The front cover of an indoor 230 V consumer unit rests on the rim of a wall-mounted case 430 x 254 mm and leaves only the device fronts in reach. From the case's middle (x right, y up) it lets through a row of noses 377.8 x 45 mm centred at (-5.5, -40) and, at (±196.5, 6), two hinge brackets from behind, whose ears are 1 mm thick, 5 mm high and 14 mm over both, with 1 mm inside bends; M5 screws with 9.5 mm heads enter the case at (±201, -36) and are the cover's only path to earth, a 30 mm badge belongs at (-173, 86), and a lid 427 mm wide shuts flat on the face down to y = -127. It must keep a 1 mm wire out from above, hold its shape beside a terminal glowing at 900 °C, and stay within 500 x 300 mm and 1 kg; 50,000 are needed a year.

A terminal at 900 °C would melt aluminium, so the cover is DC01 steel, powder-coated except on its two screw seats. It has about 0.105 m² of sheet, which weighs 0.82 kg at 1 mm; at 1.5 mm it would weigh 1.24 kg and miss the limit.

The skirt is only 8 mm deep, so the cover is blanked, drawn in a press and pierced. The face rests on the case's rim, and the skirt laps 7 mm back over the walls, so a wire from above has no straight way in.

The window is 378.2 x 46 mm. That leaves 0.2 mm at each end of the row and 0.5 mm above and below it. Four slots of 2.3 x 5.3 mm pass the bracket ears together with their inside bends. The screw holes are 5.5 mm. Round each, a circle of 10 mm on the face is masked from the powder, so that the 9.5 mm screw head bears on bare steel and earths the cover. With coated seats a loose live wire could make the cover live.

A 3 mm edge radius leaves a flat 432 mm wide, enough for the 427 mm lid. The badge sits in a recess 0.5 mm deep, 31 mm square at its floor.

CAD program (CadQuery, mm):

```python
"""Cover."""

import math
import cadquery as cq

SHEET = 1.0
COVER_W, COVER_H, COVER_SKIRT, COVER_CORNER_R, COVER_EDGE_R = 438, 261, 8, 6, 3
MID_Z = COVER_H / 2
MODULE, WAYS, ROW_X, ROW_Z = 18, 21, -5.5, 90.5
WINDOW_W, WINDOW_H = WAYS * MODULE + 0.2, 46
COVER_SCREW_X = 201
COVER_SCREW_Z = 94.5
COVER_HOLE = 5.5
BADGE, BADGE_AT, BADGE_R, EMBOSS, EMBOSS_SLOPE = 32, (-173, 216.5), 1.5, 0.5, 45
HINGE_X = 196.5
HINGE_Z = 136.5
HINGE_W = 14
EAR_R = 2.5
EAR_BEND_R = 1


def rounded(width, height, r):
    return cq.Sketch().rect(width, height).vertices().fillet(r)


def cover_form(inset):
    """The solid that the cover's outside (inset 0) or inside (inset SHEET) encloses; the face is at Z = 0."""
    form = (
        cq.Workplane("XY", origin=(0, 0, -COVER_SKIRT))
        .placeSketch(rounded(COVER_W - 2 * inset, COVER_H - 2 * inset, COVER_CORNER_R - inset))
        .extrude(COVER_SKIRT - inset)
        .faces(">Z")
        .edges()
        .fillet(COVER_EDGE_R - inset)
    )
    grown = inset * math.tan(math.radians(EMBOSS_SLOPE / 2))
    label_seat = (
        cq.Workplane("XY", origin=(BADGE_AT[0], BADGE_AT[1] - MID_Z, -inset))
        .placeSketch(rounded(BADGE + 2 * grown, BADGE + 2 * grown, BADGE_R + grown))
        .extrude(-EMBOSS, taper=EMBOSS_SLOPE)
    )
    return form.cut(label_seat)


def cover_window():
    """DIN 43880 window for 45 mm noses."""
    return (
        cq.Workplane("XY", origin=(ROW_X, ROW_Z - MID_Z, 0))
        .placeSketch(rounded(WINDOW_W, WINDOW_H, 0.5))
        .extrude(-SHEET)
    )


def hinge_slots():
    ear = SHEET + EAR_BEND_R
    points = [(side * HINGE_X + end * (HINGE_W - ear) / 2, HINGE_Z - MID_Z) for side in (-1, 1) for end in (-1, 1)]
    return cq.Workplane("XY").pushPoints(points).rect(ear + 0.3, 2 * EAR_R + 0.3).extrude(-SHEET)


screw_holes = (
    cq.Workplane("XY")
    .pushPoints([(side * COVER_SCREW_X, COVER_SCREW_Z - MID_Z) for side in (-1, 1)])
    .circle(COVER_HOLE / 2)
    .extrude(-SHEET)
)

cover = (
    cover_form(0)
    .cut(cover_form(SHEET))
    .cut(cover_window())
    .cut(hinge_slots())
    .cut(screw_holes)
)

result = cover
```
